Keep a robot vacuum's battery from rattling in its bay, also when the robot is turned over for cleaning. The 195 g pack is 70 mm long and 37 mm wide, with its long edges rounded by 9 mm, and rests on a screwed door; 1.5 mm above it is the bay's roof, flat over 72 by 35 mm. The pack warms up in use and is replaced from below after some years, and 50,000 robots are built a year with one such bay each.

Turned over, the pack pushes towards the roof with 1.9 N, so whatever fills the gap should press a little harder than that and still give way to tolerances. A piece of soft foam does it, cut from sheet and glued to the roof, where it stays when the pack is changed.

It is 2 mm thick, so the 1.5 mm gap squeezes it by a quarter. At an estimated 5 kPa, the 40 by 19 mm that lies on the pack's flat top presses with about 4 N, twice the pack's weight. The door's screws hardly notice that.

The pad is 24 mm wide. Its edges reach 2.5 mm over the rounded part, where the pack has dropped by only 0.35 mm, so they still touch. At 40 mm long it leaves both ends of the pack bare. The corners are rounded by 2 mm, so that they don't lift.

The part in CadQuery (millimetres):

```python
"""Pack pad."""

import cadquery as cq

PACK_PAD = (40, 24, 2)

result = (
    cq.Workplane("XY")
    .box(*PACK_PAD, centered=(True, True, False))
    .edges("|Z")
    .fillet(2)
)
```
